An optical encoder sits on the back of a servo motor, and this base carries its fixed parts. Millimetres; z runs back from the motor's rear face.

- Motor: bore 42.02, where a wave spring pushes with 150 N on a seat at z -4. M3 x 10 on a 63 circle at 30°, 150°, 270°; 3 dowel at (-31.5, 0). O-ring 75 x 1.5.
- Turning parts: hub 16 round from z 1 to 9, disc 44 round from z 11 to 12.
- Board: underside z 14, three M2.5 x 6 on a 53 circle at 90°, 210°, 330°, two 2.5 dowels on a 54 circle at 120° and 300°.
- Two emitters, 6 round and 6 long, at radius 18, 0° and 180°, tips at z 10.
- Cover: gasket face z 9, bore 74.4, four M3 at (23.5, 40.7) and quarter turns.

It must keep water out at 90 °C. We need 20,000 a year.

Emitters, disc and board must line up, so one piece locates all the fixed parts: an A380 die casting, turned on both sides and then drilled and reamed.

The floor is 3 thick, with an 18 mm hole that leaves 1 mm round the hub. A spigot of 41.98 centres the base in the motor's bore and ends at z -4 as the spring's seat. Five posts rise from the floor to z 14, three for screws and two for dowels. They taper to about 6 across and pass the disc's rim with 1.4 to spare. Two low bosses hold the emitters in pockets 3 deep, which puts their tips 1 mm from the disc.

The front face has a groove 1.15 deep, which squeezes the O-ring by 0.35. At the back a pilot 2.5 high enters the cover with 0.2 play. The ears are cored out, to keep the walls even.

CAD program (CadQuery, mm):

```python
"""Encoder base."""

from math import cos, dist, radians, sin, tan
import cadquery as cq

STOCK = 0.5  # left on castings where they are machined
SPIGOT_PLAY = 0.02
EAR_IN, EAR_OUT, EAR_TOP, EAR_SCREW = 13.5, 27.5, 44.5, (23.5, 40.7)
BASE_SCREW_R, BASE_SCREW_FIRST, DOWEL = 31.5, 30, (-31.5, 0)
BASE_L, BASE_R = 9, 42
BASE_FLOOR, BASE_IN, BASE_SPIGOT, BASE_HOLE_R = 3, 35.8, 4, 9
COVER_PILOT_R, COVER_PILOT_H = 37.2, 2.5
FACE_GROOVE, FACE_GROOVE_DEPTH = (37.4, 39.6), 1.15
POST_R, POST_FIRST, POST_TOP, EMITTER_R, EMITTER_BOSS_H = 26.5, 90, 14, 18, 4
BOARD_DOWEL_R = 27
BOARD_DOWEL_FIRST = 120
BOARD_DOWEL_D = 2.5
BOARD_DOWEL_DEPTH = 4
POST_THREAD = 6
REAR_BEARING = (20, 42, 12)
REAR_SEAT_R = REAR_BEARING[1] / 2 + 0.01
HEAD_TURNS = (0, 180)  # two read heads face each other, so that run-out cancels
THREAD = {2.5: (0.45, 2.9), 3: (0.5, 3.4), 4: (0.7, 4.5), 5: (0.8, 5.5)}


def turned_by(point, angle):
    a = radians(angle)
    return point[0] * cos(a) - point[1] * sin(a), point[0] * sin(a) + point[1] * cos(a)


def around(point, count, first=0):
    return [turned_by(point, first + 360 * k / count) for k in range(count)]


EAR_SCREWS = around(EAR_SCREW, 4)
BASE_SCREWS = around((BASE_SCREW_R, 0), 3, BASE_SCREW_FIRST)
POSTS = around((POST_R, 0), 3, POST_FIRST)
BOARD_DOWELS = around((BOARD_DOWEL_R, 0), 2, BOARD_DOWEL_FIRST)
EMITTERS = [turned_by((EMITTER_R, 0), a) for a in HEAD_TURNS]


def outline(points):
    """A closed wire through corners (x, y) or (x, y, radius)."""
    wire = cq.Wire.makePolygon([cq.Vector(*p[:2]) for p in points], close=True)
    for x, y, radius in [p for p in points if len(p) == 3]:
        corner = [v for v in wire.Vertices() if dist(v.toTuple()[:2], (x, y)) < 1e-6]
        wire = wire.fillet2D(radius, corner)
    return wire


def revolved(*points):
    """A section (r, z) revolved about z."""
    section = cq.Sketch().face(outline(points))
    return cq.Workplane("XZ").placeSketch(section).revolve(360, (0, 0, 0), (0, 1, 0))


def placed(shape, points, z):
    """Copies of a shape at points (x, y), at height z."""
    return (
        cq.Workplane("XY")
        .pushPoints([(x, y, z) for x, y in points])
        .eachpoint(lambda loc: shape.moved(loc))
    )


def level(z):
    return cq.Workplane("XY", origin=(0, 0, z))


def drill_depth(size, depth):
    return depth + 2 * THREAD[size][0]


def tapped(size, depth):
    """What drill and tap take out of a blind hole, down from z = 0."""
    core, floor = (size - THREAD[size][0]) / 2, drill_depth(size, depth)
    return revolved((0, 0), (size / 2, 0), (size / 2, -depth), (core, -depth), (core, -floor),
                    (0, -floor - core * tan(radians(20)))).val()


def eared(radius, grow=0.0):
    """The round outline with four ears that the motor's rear face, base, gasket and cover share."""
    ear = outline([(EAR_OUT + grow, 28), (EAR_OUT + grow, EAR_TOP + grow, 3),
                   (EAR_IN - grow, EAR_TOP + grow, 2), (EAR_IN - 8 - grow, EAR_TOP - 6)])
    return cq.Sketch().circle(radius + grow).parray(0, 0, 360, 4).face(ear).reset().clean()


def ear_core():
    """An arc slot with drafted walls and round ends."""
    r, half, depth, start, end = BASE_R + 0.2, 3.2 / 2, 6, 57, 70
    floor_half = half - depth * tan(radians(4))
    origin, axis = (0, 0, 0), (0, 0, 1)
    plane = cq.Workplane("XZ", origin=(0, 0, BASE_L + STOCK))
    run = (
        plane
        .polyline([(r - half, 0), (r + half, 0), (r + floor_half, -depth), (r - floor_half, -depth)])
        .close()
        .revolve(end - start, (0, 0, 0), (0, 1, 0))
    )
    round_end = (
        plane
        .polyline([(0, 0), (half, 0), (floor_half, -depth), (0, -depth)])
        .close()
        .revolve(180, (0, 0, 0), (0, 1, 0))
    )
    return (
        run
        .union(round_end.rotate(origin, axis, 180).translate((r, 0, 0)))
        .union(round_end.translate((r, 0, 0)).rotate(origin, axis, end - start))
        .rotate(origin, axis, start)
    )


def base_casting():
    spigot_r, top = REAR_BEARING[1] / 2, BASE_L + COVER_PILOT_H
    groove_in, groove_out = FACE_GROOVE
    casting = (
        level(-STOCK)
        .placeSketch(eared(BASE_R, 0.15))
        .extrude(BASE_L + 2 * STOCK, taper=1.5)
        .union(revolved((0, -BASE_SPIGOT - STOCK), (spigot_r + 0.35, -BASE_SPIGOT - STOCK), (spigot_r + 0.55, 0),
                        (COVER_PILOT_R + 0.5, BASE_L), (COVER_PILOT_R + 0.35, top), (0, top)))
        .cut(revolved((0, -BASE_SPIGOT - STOCK), (spigot_r - 3.7, -BASE_SPIGOT - STOCK), (spigot_r - 4, 0, 1),
                      (BASE_HOLE_R, 0), (BASE_HOLE_R + 0.2, BASE_FLOOR), (BASE_IN - 0.4, BASE_FLOOR, 0.8),
                      (BASE_IN + 0.1, top), (0, top)))
        .cut(revolved((groove_in - 0.1, -STOCK), (groove_out + 0.1, -STOCK), (groove_out, FACE_GROOVE_DEPTH),
                      (groove_in, FACE_GROOVE_DEPTH)))
    )
    # The ears are cored out under the gasket
    core = ear_core()
    for k in range(4):
        casting = casting.cut(core.rotate((0, 0, 0), (0, 0, 1), 90 * k))
    # Posts for the board and its dowels, and bosses for the emitters
    post = cq.Solid.makeCone(3.4, 3, POST_TOP + STOCK - BASE_FLOOR)
    boss = cq.Solid.makeCone(4.8, 4.6, EMITTER_BOSS_H)
    return (
        casting
        .union(placed(post, POSTS + BOARD_DOWELS, BASE_FLOOR))
        .union(placed(boss, EMITTERS, BASE_FLOOR))
    )


BASE_SPIGOT_R = REAR_SEAT_R - SPIGOT_PLAY

spigot_r, pilot_r, top = BASE_SPIGOT_R, COVER_PILOT_R - 0.1, BASE_L + COVER_PILOT_H
base = (
    base_casting()
    .cut(level(POST_TOP).box(120, 120, 5, centered=(True, True, False)))
    .cut(revolved((0, -6), (56, -6), (56, 0), (spigot_r, 0), (spigot_r, 0.5 - BASE_SPIGOT),
                  (spigot_r - 0.5, -BASE_SPIGOT), (0, -BASE_SPIGOT)))
    .cut(revolved((56, BASE_L), (pilot_r, BASE_L), (pilot_r, top - 0.5), (pilot_r - 0.5, top), (56, top)))
    .copyWorkplane(level(BASE_FLOOR))
    .pushPoints(BASE_SCREWS)
    .hole(THREAD[3][1], BASE_FLOOR)
    .copyWorkplane(level(BASE_FLOOR))
    .pushPoints([DOWEL])
    .hole(3.1, BASE_FLOOR)
    .copyWorkplane(level(BASE_L))
    .pushPoints(EAR_SCREWS)
    .hole(3)
    .cut(placed(tapped(2.5, POST_THREAD), POSTS, POST_TOP))
    .copyWorkplane(level(POST_TOP))
    .pushPoints(BOARD_DOWELS)
    .hole(BOARD_DOWEL_D, BOARD_DOWEL_DEPTH + 1)
    .copyWorkplane(level(BASE_FLOOR + EMITTER_BOSS_H))
    .pushPoints(EMITTERS)
    .hole(6, 3)
)

result = base
```
